- Covers the open front of the small box where a dip coater's control cable plugs in. Fingers must stay off the solder joints, and a fitter must be able to get at them.
- Datum: middle of the box's front face.
- Box: outline 50 × 36 mm, corners 2 mm. The opening is 45 mm wide, from 15.5 mm below to 11 mm above the middle.
- Two M3 threads, 6 mm deep, in the thick upper wall at ±19 mm, 14 mm above the middle.
- Everything inside stays behind the front face.
- Dry room, no seal required; 24 V only.
- It may be knocked by a hand while the cable is plugged in.
- 24 a year.

A flat plate is enough, since nothing stands out of the box and no seal is asked. It takes the box's outline, 50 × 36 mm with 2 mm corners, so no edge stands out to catch a sleeve.

Only the upper wall is thick enough for threads, so both 3.4 mm holes lie there. The lower edge, 32 mm further down, just rests on the box. Thin foil-like sheet would rattle or bend when knocked; 1.5 mm aluminium 5052-H32 stays flat.

It is laser-cut, tumbled and anodised. A folded rim would hold the lower edge, but adds a bending step that a 24 V cover doesn't need.

The part in CadQuery (millimetres):

```python
"""Connector lid, drawn lying flat: the origin is the middle of the box's front face, y points up and z out of the box."""

import cadquery as cq

BOX_W = 50
BOX_H = 36
BOX_R = 2
LID_T = 1.52
LID_SCREW_X = 19
LID_SCREW_Z = 14
CLEAR = {2.5: 2.9, 3: 3.4, 4: 4.5, 5: 5.5, 6: 6.6, 8: 9}
BOTH = (-1, 1)

lid = (
    cq.Workplane("XY")
    .box(BOX_W, BOX_H, LID_T, centered=(True, True, False))
    .edges("|Z")
    .fillet(BOX_R)
    .faces(">Z")
    .workplane(origin=(0, 0, LID_T))
    .pushPoints([(s * LID_SCREW_X, LID_SCREW_Z) for s in BOTH])
    .hole(CLEAR[3])
)

result = lid
```
